This fork holds a drone's folding arm, and one design must fit all four corners, either way up. Origin at the hinge's centre, x out along the arm, y to the folding side, z along the pins.

- Frame face at x = -32: M6 threads at y = ±23, z = ±15; 5 mm dowels at y = ±23; a 26 mm cable plug passes the centre, where its socket's 28 mm collar stands 3 mm proud of the face.
- The arm's tongue is 42 mm high over its bushes. It swings on a pin at y = 38 with 14 mm collars, and stops against the fork at x = -18. Folded by 118°, it stops on the same face at y = 49.
- A 3 mm dowel, 11 mm inboard of the pin, keeps the pin's head from turning.
- A 16 mm lock shaft turns 90° at y = -38. Its lever rests on the fork at z = 30 or -30. The lever's 4 mm stop pin, at 13 mm radius, reaches in 5.5 mm when shut and 2 mm when lifted to turn.

Peak: 590 N across the arm, 700 mm out. Wet and gritty. 800 a year.

The frame joint carries 590 N x 0.732 m = 432 N m, about 4.3 kN on each of the two most loaded bolts. The fork is milled from 7075-T6 and black anodised against corrosion.

A 14 mm back plate joins two lugs 8.9 mm thick, with a 42.2 mm gap that leaves the tongue 0.2 mm of play. The gap widens by 1 mm a side at its mouth, so the tongue starts easily. The plate's inner face is the arm's stop. Bolt heads sink 6.5 mm into it to clear the tongue, and a 32 mm hole passes the plug and clears the socket's collar.

On each lug a curved groove, 4.4 mm wide and 2.5 mm deep, guides the lifted stop pin through its quarter turn. At the shut end a deeper hole catches it. Grooves, bores and dowel holes are repeated on both lugs, so the fork is symmetric about its middle plane and can be turned over.

The model, in CadQuery:

```python
"""Hinge fork. Symmetric about its middle plane, so that one fork serves all four corners."""

import math
import cadquery as cq

CLEARANCE = {3: 3.4, 4: 4.5, 5: 5.5, 6: 6.6, 8: 8.5}
LEAD = 0.5  # lead-in of bores
DOWEL_TIGHT = -0.02
DOWEL_LOCATES = 0.05
PIN_Y = 38
LOCK_D = 16
COLLAR_D = 14
KEY_R = 11
KEY_D = 3
FORK_BACK, FORK_FACE, FORK_H, FORK_GAP, LUG_R = -32, -18, 60, 42.2, 13
FORK_BOLTS = [(y, z) for y in (-23, 23) for z in (-15, 15)]
FORK_DOWELS = [(-23, 0), (23, 0)]
FORK_DOWEL_D = 5
FORK_CABLE_D, FORK_COUNTERBORE, FORK_MOUTH, FORK_LEAD = 32, 6.5, 11, 1  # the gap is wider at its mouth
STOP_R, STOP_D, STOP_PLAY, STOP_DEPTH, LOCK_TURN = 13, 4, 0.4, 2.5, 90  # the lever's stop pin and its groove


def polar(radius, angle):
    return radius * math.cos(math.radians(angle)), radius * math.sin(math.radians(angle))


def hull(circles):
    """The outline stretched round circles (x, y, radius) that are listed anticlockwise."""
    touches = []
    for (ax, ay, ar), (bx, by, br) in zip(circles, [*circles[1:], circles[0]]):
        touches.append(math.degrees(math.atan2(by - ay, bx - ax) - math.acos((ar - br) / math.hypot(bx - ax, by - ay))))

    def on(circle, angle):
        x, y, r = circle
        dx, dy = polar(r, angle)
        return x + dx, y + dy

    wire = cq.Workplane("XY").moveTo(*on(circles[0], touches[-1]))
    for k, circle in enumerate(circles):
        start, sweep = touches[k - 1], (touches[k] - touches[k - 1]) % 360
        wire = wire.threePointArc(on(circle, start + sweep / 2), on(circle, start + sweep))
        wire = wire.lineTo(*on(circles[(k + 1) % len(circles)], touches[k]))
    return wire.close()


STOP_SLACK = math.degrees(STOP_PLAY / 2 / STOP_R)  # the groove's centre line ends this much short of the pin's travel
CATCH_AT, KEY_AT = cq.Vector(0, -PIN_Y) + cq.Vector(*polar(STOP_R, STOP_SLACK)), cq.Vector(-KEY_R, PIN_Y)

side = PIN_Y + LUG_R

# upper half
outline = [(FORK_BACK + 2, 2 - side, 2), (0, -PIN_Y, LUG_R), (STOP_R, -PIN_Y, 5.5), (0, PIN_Y, LUG_R), (FORK_BACK + 2, side - 2, 2)]
gap = (
    cq.Workplane("XZ")
    .polyline([
        (FORK_FACE, 0),
        (FORK_FACE, FORK_GAP / 2),
        (FORK_MOUTH - FORK_LEAD, FORK_GAP / 2),
        (FORK_MOUTH, FORK_GAP / 2 + FORK_LEAD),
        (2 * STOP_R, FORK_GAP / 2 + FORK_LEAD),
        (2 * STOP_R, 0),
    ])
    .close()
    .extrude(2 * side, both=True)
)
half = (
    hull(outline)
    .extrude(FORK_H / 2)
    .cut(gap)
    .copyWorkplane(cq.Workplane("XY", origin=(0, 0, FORK_H / 2)))
    .pushPoints([(0, PIN_Y)])
    .cskHole(COLLAR_D, COLLAR_D + 2 * LEAD, 90)
    .pushPoints([(0, -PIN_Y)])
    .cskHole(LOCK_D, LOCK_D + 2 * LEAD, 90)
    .pushPoints([CATCH_AT])
    .hole(STOP_D + STOP_PLAY)
    .pushPoints([KEY_AT])
    .hole(KEY_D + DOWEL_TIGHT)
)

# groove of the stop pin
inner, outer = STOP_R - (STOP_D + STOP_PLAY) / 2, STOP_R + (STOP_D + STOP_PLAY) / 2
first, last = STOP_SLACK, LOCK_TURN - STOP_SLACK
groove = (
    cq.Workplane("XY", origin=(0, -PIN_Y, FORK_H / 2))
    .moveTo(*polar(outer, first))
    .threePointArc(polar(outer, LOCK_TURN / 2), polar(outer, last))
    .tangentArcPoint(polar(inner, last), relative=False)
    .threePointArc(polar(inner, LOCK_TURN / 2), polar(inner, first))
    .tangentArcPoint(polar(outer, first), relative=False)
    .close()
    .extrude(STOP_DEPTH, both=True)
)

# whole fork, with the holes in its back
fork = (
    half.cut(groove)
    .mirror("XY", union=True)
    .copyWorkplane(cq.Workplane("YZ", origin=(FORK_FACE, 0, 0)))
    .pushPoints(FORK_BOLTS)
    .cboreHole(CLEARANCE[6], 11, FORK_COUNTERBORE)
    .pushPoints(FORK_DOWELS)
    .hole(FORK_DOWEL_D + DOWEL_LOCATES)
    .pushPoints([(0, 0)])
    .cskHole(FORK_CABLE_D, FORK_CABLE_D + 2, 90)
)

result = fork
```
